Behind an opening in a robot's side are the isolator and fuses. We need a cover for it that a technician removes by hand in a second, without tools; 40 a year.

Datum: the outer face of the side wall, the top of the floor plate, and one end of the opening.
- Opening: 200 mm long and 55 mm high above the floor plate, in a 2 mm steel wall.
- Two magnets of 20 mm diameter lie flush in the floor plate, centred 19 mm in from the outer face, at 30 and 170 mm along.
- Two screw heads of 7 mm diameter stand on the plate, centred 28.5 mm in, at 15 and 185 mm along.
- The isolator's handle begins 31 mm in.
- The cover lies flush with the wall, and no gap exceeds 2.5 mm (IP30).
- Indoors, 0 to 45 °C. It carries no load.

Magnets hold it, so it must be steel: 2 mm DC01, laser cut, bent once into an L and powder coated.

The foot is 25 mm deep. It lies on both magnets, and its inner edge meets the two screw heads, which set the face flush with the wall. It also stays 6 mm short of the isolator's handle.

Those screw heads make the hinge. A push on the top of the face turns the cover about the foot's inner edge and breaks the magnets' hold. The top corner rises by about 1 mm before it is inside the 2 mm wall, so the face is 52.8 mm high and leaves 2.2 mm above it. That lets it tip, and is still under the 2.5 mm allowed. At 198 mm long, it has 1 mm to spare at each end.

The part in build123d (millimetres):

```python
"""Service cover. Its foot stands on two magnets and against two screw heads, so a push on its top tips it out. Isolator and fuses are behind it.

The origin is the robot's: the wall's outer face is at x = -275 with the inside toward +x, the floor plate's top is at z = 227,
and the opening runs from y = -150 to 50."""

from build123d import *

WIDTH = 550
WAIST_Z = 222
PLATE, SHEET = 5, 2                     # chassis steel and cover steel
WAIST_TOP = WAIST_Z + PLATE
SERVICE_Y, SERVICE_Z = (-150, 50), 282
SERVICE_GAP = 2.2                       # over the cover, whose top corner rises as it tips
SERVICE_FOOT = 25


def bent(points, thickness, radius):
    """The section of a bent sheet: points run along one face, and the metal lies to their left."""
    line = [Vector(p) for p in points]
    ways = [(b - a).normalized() for a, b in zip(line, line[1:])]
    left = [Vector(-w.Y, w.X) for w in ways]
    other = [p + (a + b) * (thickness / (1 + a.dot(b))) for p, a, b in zip(line, left[:1] + left, left + left[-1:])]
    with BuildSketch() as sketch:
        add(Face(Wire.make_polygon(line + other[::-1])))
        for k, (a, b) in enumerate(zip(ways, ways[1:]), 1):
            inside, outside = (other[k], line[k]) if a.cross(b).Z > 0 else (line[k], other[k])
            fillet(sketch.vertices().sort_by_distance(inside)[0], radius)
            fillet(sketch.vertices().sort_by_distance(outside)[0], radius + thickness)
    return sketch.sketch


with BuildPart() as part:
    line = [(-WIDTH / 2, SERVICE_Z - SERVICE_GAP), (-WIDTH / 2, WAIST_TOP), (-WIDTH / 2 + SERVICE_FOOT, WAIST_TOP)]
    extrude(Plane.XZ.offset(-sum(SERVICE_Y) / 2) * bent(line, SHEET, SHEET), (SERVICE_Y[1] - SERVICE_Y[0]) / 2 - 1, both=True)

result = part.part
```
